This stem joins a flowmeter's sensing tip to its electronics head and leads eight wires between them; 3,000 a year.

Heights are from the pipe axis.
- Tip: welded on at 27 mm; 19 mm outside, socket 15 mm across and 1.7 mm deep.
- Pipe branch: passage 20 mm; flat seal seat at 56 mm in a 24 mm bore; top face at 73 mm.
- Metal seal on that seat: 1.6 mm high, to be squeezed to 1.3 mm.
- Union nut, slid on from above: M30 x 1.5 thread, hole 23.4 mm. It presses down at 78 mm with up to 13 kN.
- Key 4 x 4 x 10 mm, standing 60.5 to 70.5 mm up, reaching 13.4 mm from the axis.
- Head adapter: 20 mm hole, 4 mm thick, underside at 126 mm, welded.

The wire bundle is 2.7 mm thick. Gas reaches 180 °C and 19 bar. If the tip breaks, the poured seal round the wires must not be blown out. Little heat should climb to the head.

Every interface but the key is round and shares one axis, so the stem is turned from 316L bar, which suits the gas and both welds.

- A 28 mm collar, 5 mm thick, lands on the branch top and takes the nut. It fits inside the nut's thread. Part of the nut's force passes straight through it into the branch; even all of it in shear would make only 13,000/(π x 23 x 5) = 36 MPa.
- The pilot's end face lies at 57.3 mm, which leaves the seal exactly 1.3 mm. The pilot is 23.8 mm across and centres the stem.
- The key is pressed into a 3.96 mm wide seat. Its floor, 9.4 mm from the axis, leaves 4.4 mm of wall.
- The bore is 10 mm but narrows to 5 mm between 117 and 122 mm. The bundle passes, while a poured seal under this waist cannot move up.
- Above the collar, 48 mm of stem with a section of 337 mm² conducts only about 0.1 W/K to the head.
- Short spigots at both ends centre the welded parts.

The model, in build123d:

```python
"""Stem. Heights count from the measuring point, on the pipe's axis."""

from math import radians, tan
from build123d import *

BRANCH_TOP = 73
SEAT_R = 12
SEAT_Z = 56
SEAL_GAP = 1.3
TONGUE_W, TONGUE_L, TONGUE_FLOOR = 4, 10, 9.4  # parallel key DIN 6885 A
TONGUE_DROP = 12.5  # out of its groove it holds the nut 1 above the branch, where no thread catches
KEYSEAT_W = TONGUE_W - 0.04
STEM_R, STEM_BORE_R, PROBE_R, PILOT_R = 11.5, 5, 9.5, SEAT_R - 0.1
STEM_Z, COLLAR_Z, COLLAR_T, COLLAR_R = SEAT_Z + SEAL_GAP, BRANCH_TOP, 5, 14
TONGUE_Z = COLLAR_Z - TONGUE_DROP + TONGUE_L / 2
PLAY = 0.05  # a side, off each spigot
WAIST_R, WAIST_Z, WAIST_L, DRILL_POINT = 2.5, 117, 5, 140  # gas from a broken sleeve wedges the potting under this waist
TIP_Z = 27
SOCKET_R, SOCKET_DEPTH = 7.5, 1.7
ADAPTER_Z = 126
ADAPTER_FLOOR = 4
ADAPTER_HOLE_R = 10


def section(*corners, plane=Plane.XZ):
    """A closed outline through corners (u, v) or (u, v, radius)."""
    with BuildSketch(plane) as sketch:
        with BuildLine():
            Polyline([corner[:2] for corner in corners], close=True)
        make_face()
        for u, v, radius in (corner for corner in corners if len(corner) == 3):
            fillet(sketch.vertices().sort_by_distance((u, v))[0], radius)
    return sketch.sketch


STEM_FOOT, STEM_TOP = TIP_Z - SOCKET_DEPTH + 0.2, ADAPTER_Z + ADAPTER_FLOOR
STEM_LOWER = [(SOCKET_R - PLAY - 0.3, STEM_FOOT), (SOCKET_R - PLAY, STEM_FOOT + 0.3), (SOCKET_R - PLAY, TIP_Z), (PROBE_R - 0.4, TIP_Z),
              (PROBE_R, TIP_Z + 1), (PROBE_R, STEM_Z), (PILOT_R - 0.3, STEM_Z), (PILOT_R, STEM_Z + 0.6), (PILOT_R, COLLAR_Z), (COLLAR_R, COLLAR_Z)]
STEM_UPPER = [(ADAPTER_HOLE_R - PLAY - 0.3, STEM_TOP), (ADAPTER_HOLE_R - PLAY, STEM_TOP - 0.3), (ADAPTER_HOLE_R - PLAY, ADAPTER_Z),
              (STEM_R, ADAPTER_Z), (STEM_R, COLLAR_Z + COLLAR_T), (COLLAR_R, COLLAR_Z + COLLAR_T)]
POINT_SLOPE = 1 / tan(radians(DRILL_POINT / 2))
WAIST_CONE = (STEM_BORE_R - WAIST_R) * POINT_SLOPE
WAIST = [(STEM_BORE_R, WAIST_Z + WAIST_L + WAIST_CONE), (WAIST_R, WAIST_Z + WAIST_L), (WAIST_R, WAIST_Z), (STEM_BORE_R, WAIST_Z - WAIST_CONE)]

with BuildPart() as stem:
    revolve(section((STEM_BORE_R, STEM_FOOT), *STEM_LOWER, *STEM_UPPER[::-1], (STEM_BORE_R, STEM_TOP), *WAIST))
    with BuildSketch(Plane.XZ.offset(-TONGUE_FLOOR)), Locations((0, TONGUE_Z)):
        SlotOverall(TONGUE_L, KEYSEAT_W, rotation=90)
    extrude(amount=-TONGUE_W, mode=Mode.SUBTRACT)

result = stem.part
```
